- Covers the charging socket low on the back of a worn exoskeleton. Opened daily with a bare finger, and must not go back on upside down.
- Datum: centre of the flat seat in the back shell, seen from behind.
- The recess round the seat is 64.8 wide and 31.8 high, with 7.4 mm corners. A 34 × 22 mm opening for the socket lies in its middle.
- The shell's curved skin lies about 7 mm outside the seat at the centre and leans outward by about 13° going up.
- Two magnets, 6 × 2 mm, lie flush in the seat, 23 mm left and right of centre.
- The seat has a 3.8 mm hole, 23 mm right and 9 mm up.
- Below the recess, on the centreline, the shell has a 45° finger ramp 20 mm wide.
- Indoors. 50 a year.

The door has to follow a curved skin and carry a few small features, and 50 a year doesn't pay for a mould. I print it in PA12 powder and paint it.

At the back it measures 64 × 31 mm with 7 mm corners, which leaves 0.4 mm all round for paint and print tolerance. The back is flat on the seat. The outside repeats the shell's curve 1.5 mm proud of it.

Two pockets, 6.1 mm wide and 2 deep, take magnets opposite those in the seat, so there is no hinge or latch to break. Magnets alone would let the door sit either way up. A 3 mm key, 3 mm long, enters the hole at upper right. Turned round, it lands on solid seat and holds the door off.

At the foot a notch 20 mm wide, 3.5 high and 2.8 deep continues the shell's ramp, so a nail gets behind the edge. About 2 mm of door remains in front of it.

The whole rim tapers inward by 8° from the back to the outside. With a straight rim the door would jam when it is pulled by that edge: the recess is almost 11 mm deep at the top, and with 0.4 mm of play there and round the key the door would tilt by only 3°, which brings its foot less than 2 mm out. With the taper the foot swings out by 4 mm, clear of the shell, where two fingers can grip it. The price is a wider gap at the shell's skin: 0.9 mm at the foot, beside the ramp, and 1.9 at the top.

The part in FreeCAD (millimetres):

```python
"""Charging door, drawn where it sits on the exoskeleton: the centre of the seat is at x 0, y -119, z 1130. x runs to the right, y toward the wearer and z up."""

import math

import FreeCAD as App
import Part
from FreeCAD import Vector

BACK_ROWS = [(1079, 61, -113, -54, -81, 2.6), (1117, 63, -123, -54, -86, 2.6), (1176, 66, -137, -66, -98, 2.6), (1235, 68, -154, -78, -111, 2.5), (1285, 72, -169, -89, -120, 2.4),
             (1330, 85, -178, -97, -122, 2.3), (1369, 101, -179, -96, -120, 2.2), (1400, 111, -174, -88, -113, 2.1), (1428, 116, -165, -80, -106, 2), (1457, 118, -150, -74, -100, 2)]
DOOR, DOOR_Z, DOOR_MAGNETS, DOOR_TAPER = (64, 31), 1130, 23, 8  # width and height at the seat; the taper of the rim in degrees
NAIL_NOTCH, DOOR_KEY = (20, 3.5, 2.8), (3, 9)  # under the door's lower edge; the key's diameter and height above a magnet


def polar(r, angle):
    return r * math.cos(math.radians(angle)), r * math.sin(math.radians(angle))


def oblong(x0, x1, z0, z1, r, y):
    """A wire with round corners, upright at y."""
    turns = []
    for cx, cz, start in ((x0 + r, z0 + r, 180), (x1 - r, z0 + r, 270), (x1 - r, z1 - r, 0), (x0 + r, z1 - r, 90)):
        turns.append([Vector(cx + dx, y, cz + dz) for dx, dz in (polar(r, start + a) for a in (0, 45, 90))])
    edges = []
    for k, turn in enumerate(turns):
        edges.append(Part.Arc(*turn).toShape())
        edges.append(Part.LineSegment(turn[2], turns[(k + 1) % 4][0]).toShape())
    return Part.Wire(edges)


def peg(d, start, end, at):
    """A cylinder along y; at gives its x and z."""
    return Part.makeCylinder(d / 2, end - start, Vector(at[0], start, at[1]), Vector(0, 1, 0))


def spline(points, first, last):
    """A cubic curve through points at parameters 0, 1, 2 and so on, with the first and last derivatives given."""
    n = len(points) - 1
    factors, parts = [0.0], [first]
    for k in range(1, n):
        factors.append(1 / (4 - factors[-1]))
        parts.append(((points[k + 1] - points[k - 1]) * 3 - parts[-1]) * factors[-1])
    slopes = [last]
    for k in range(n - 1, -1, -1):
        slopes.append(parts[k] - slopes[-1] * factors[k])
    slopes = slopes[::-1]
    inner = [points[k] * 2 - points[k + 1] + (slopes[k] * 2 + slopes[k + 1]) * (1 / 3) for k in range(1, n)]
    poles = [points[0], points[0] + first * (1 / 3), *inner, points[-1] - last * (1 / 3), points[-1]]
    curve = Part.BSplineCurve()
    curve.buildFromPolesMultsKnots(poles, [4] + [1] * (n - 1) + [4], [float(k) for k in range(n + 1)], False, 3)
    return curve.toShape()


def cross_section(z, x0, x1, y0, y1, above, below, mid):
    """The outline across Z at z: x0 to x1 wide at depth mid, y0 to y1 deep. Fullness 2 is an ellipse, 6 nearly square."""
    x, half, edges = (x0 + x1) / 2, (x1 - x0) / 2, []
    for high, power in ((y1 - mid, above), (y0 - mid, below)):
        turns = [k * math.pi / 200 for k in range(201)]
        fine = [(x + half * math.copysign(abs(math.cos(t)) ** (2 / power), math.cos(t)), mid + high * (abs(math.sin(t)) ** (2 / power) if 0 < k < 200 else 0)) for k, t in enumerate(turns)]
        run = [0.0]
        for a, b in zip(fine, fine[1:]):
            run.append(run[-1] + math.dist(a, b))
        points = [Vector(*fine[0], z)]
        for k in range(1, 12):
            s = run[-1] * k / 12
            i = sum(d <= s for d in run) - 1
            t = (s - run[i]) / (run[i + 1] - run[i])
            points.append(Vector(*(p + (q - p) * t for p, q in zip(fine[i], fine[i + 1])), z))
        points.append(Vector(*fine[-1], z))
        way = math.copysign(run[-1] / 12, high)
        edges.append(spline(points, Vector(0, way, 0), Vector(0, -way, 0)))
    return Part.Wire(edges)


def even(rows, count):
    """Rows at even steps, on curves that pass through the given ones and never overshoot them."""
    steps = [math.hypot(b[0] - a[0], max(abs(v - u) for u, v in zip(a[1:5], b[1:5]))) for a, b in zip(rows, rows[1:])]
    rates = [[(v - u) / h for u, v in zip(a, b)] for a, b, h in zip(rows, rows[1:], steps)]
    slopes = [rates[0], *([2 * p * q / (p + q) if p * q > 0 else 0 for p, q in zip(a, b)] for a, b in zip(rates, rates[1:])), rates[-1]]
    out = []
    for i in range(count):
        s, k = i * sum(steps) / (count - 1), 0
        while k < len(steps) - 1 and s > steps[k]:
            s, k = s - steps[k], k + 1
        t, h = s / steps[k], steps[k]
        out.append([(1 + 2 * t) * (1 - t) ** 2 * a + t * (1 - t) ** 2 * h * p + t * t * (3 - 2 * t) * b + t * t * (t - 1) * h * q for a, b, p, q in zip(rows[k], rows[k + 1], slopes[k], slopes[k + 1])])
    return out


def body(rows, wall, count):
    """A smooth upright solid through rows (z, x0, x1, y0, y1, fullness in front, behind, widest line).
    With wall: the room inside, or with a negative wall the body grown outward by that much; either runs past the open ends."""
    grown = []
    for k, r in enumerate(rows):
        a, b = rows[max(k - 1, 0)], rows[min(k + 1, len(rows) - 1)]
        sides = [r[i] + wall * math.hypot(1, (b[i] - a[i]) / (b[0] - a[0])) * (1 if i % 2 else -1) for i in range(1, 5)]
        grown.append([r[0], *sides, *r[5:]])
    grown[0][0] -= 0.2
    grown[-1][0] += 0.2
    return Part.makeLoft([cross_section(*r) for r in even(grown, count)], True, False, False, 8)


def trunk(rows):
    return [(z, -half, half, rear, front, 2.6, full, mid) for z, half, rear, front, mid, full in rows]


def back_body(wall):
    return body(trunk(BACK_ROWS), wall, count=20)


def door_shape():
    """The rim tapers inward from the seat to the outside, so that the door tilts out of its recess when its foot is pulled."""
    rims = []
    for depth in (0, 16):
        by = depth * math.tan(math.radians(DOOR_TAPER))
        rims.append(oblong(by - DOOR[0] / 2, DOOR[0] / 2 - by, DOOR_Z - DOOR[1] / 2 + by, DOOR_Z + DOOR[1] / 2 - by, 7 - by, DOOR_SEAT - depth))
    return Part.makeLoft(rims, True, True)


DOOR_SEAT = -119
DOOR_SPOTS, DOOR_KEY_AT, DOOR_FOOT = [(-DOOR_MAGNETS, DOOR_Z), (DOOR_MAGNETS, DOOR_Z)], (DOOR_MAGNETS, DOOR_Z + DOOR_KEY[1]), DOOR_Z - DOOR[1] / 2


def make_charging_door():
    door = door_shape().common(back_body(-1.5))
    door = door.fuse(peg(DOOR_KEY[0], DOOR_SEAT, DOOR_SEAT + 3, DOOR_KEY_AT))
    for at in DOOR_SPOTS:
        door = door.cut(peg(6.1, DOOR_SEAT - 2, DOOR_SEAT, at))
    notch = Part.makeBox(NAIL_NOTCH[0], NAIL_NOTCH[2], NAIL_NOTCH[1], Vector(-NAIL_NOTCH[0] / 2, DOOR_SEAT - NAIL_NOTCH[2], DOOR_FOOT))
    return door.cut(notch).removeSplitter()


result = make_charging_door()
Part.show(result)
```
